- Fixed half of an AC magnet that closes a contactor; 50,000 a year.
- Datum: middle of the underside, z towards the moving half.
- Coil: 2600 turns, 220 V, 50 Hz. Its bobbin has a 16.6 × 18.6 mm opening, stands at z 10 and is 41 mm wide in x.
- Moving half: 60 × 18 mm, with a 16 mm middle leg and 9 mm outer legs. It lands at z 31 and must drop off when the current stops.
- Pull must never fall to zero: two copper rings, opening 5.4 × 18.4 mm, strip 1.6 mm wide and 1.5 mm thick, each enclose part of an outer pole. Their undersides are 2 mm below the face.
- Support: a soft pad below pushes up with 120 N. Two retainers bear down at z 27, x ±32.3 to ±40, each with a key 2 mm wide and 1.5 mm deep at x ±36.

Alternating flux would heat a solid core, so this is a stack of 0.5 mm electrical-steel sheets, 36 for 18 mm, stamped to one outline and held by four rivets.

- The centre leg is 16 × 18 mm. Peak flux density is 220 / (4.44 × 50 × 2600 × 288e-6) = 1.32 T. The 9 mm outer legs and 10 mm yoke each carry half that flux.
- The window is 13 mm wide on each side, so the bobbin clears the outer legs by 0.5 mm.
- The centre leg is ground 0.15 mm short. This permanent gap keeps residual flux from holding the moving half.
- Grooves in the outer poles are 1.56 mm wide for a 1.6 mm ring, which is squeezed in. They are 2 mm deep, so the 1.5 mm ring lies 0.5 mm below the face and takes no blows.
- Ears reach x ±40, with key slots 2.4 mm wide and 1.7 mm deep. Every sheet has the same ears, so they cost no extra piece.

The part in CadQuery (millimetres):

```python
"""Core."""

import cadquery as cq

SIDES = (-1, 1)
AIR_GAP = 0.15
STACK, MAGNET_X, CENTRE_LEG, OUTER_LEG, YOKE = 18, 30, 16, 9, 10
CORE_H = 31
CORE_EAR_X, CORE_EAR_Z, KEY_X = 40, (18, 27), 36
CORE_RIVETS = [(s * 25.5, z) for s in SIDES for z in (5, 21)]
RIVET_HOLE = 3.1
RING_W = 1.6
RING_SPAN = 5.4
RING_SINK = 2


def e_outline(height):
    """Half an E, legs up, from the middle of the yoke's back round to the middle of the centre leg."""
    inside = MAGNET_X - OUTER_LEG
    return [(0, 0), (MAGNET_X, 0), (MAGNET_X, height), (inside, height), (inside, YOKE), (CENTRE_LEG / 2, YOKE), (CENTRE_LEG / 2, height), (0, height)]


core = (
    cq.Workplane("XZ")
    .polyline(e_outline(CORE_H))
    .close()
    .extrude(STACK / 2, both=True)
    .moveTo(MAGNET_X, CORE_EAR_Z[0])
    .rect(CORE_EAR_X - MAGNET_X, CORE_EAR_Z[1] - CORE_EAR_Z[0], centered=False)
    .extrude(STACK / 2, both=True)
    .moveTo(KEY_X, CORE_EAR_Z[1])
    .rect(2.4, 3.4)
    .extrude(STACK / 2, combine="cut", both=True)
    .moveTo(MAGNET_X - RING_SPAN - RING_W / 2, CORE_H)
    .rect(RING_W - 0.04, 2 * RING_SINK)
    .extrude(STACK / 2, combine="cut", both=True)
    .mirror("YZ", union=True)
    .moveTo(0, CORE_H)
    .rect(CENTRE_LEG, 2 * AIR_GAP)
    .extrude(STACK / 2, combine="cut", both=True)
    .pushPoints(CORE_RIVETS)
    .circle(RIVET_HOLE / 2)
    .extrude(STACK / 2, combine="cut", both=True)
)

result = core
```
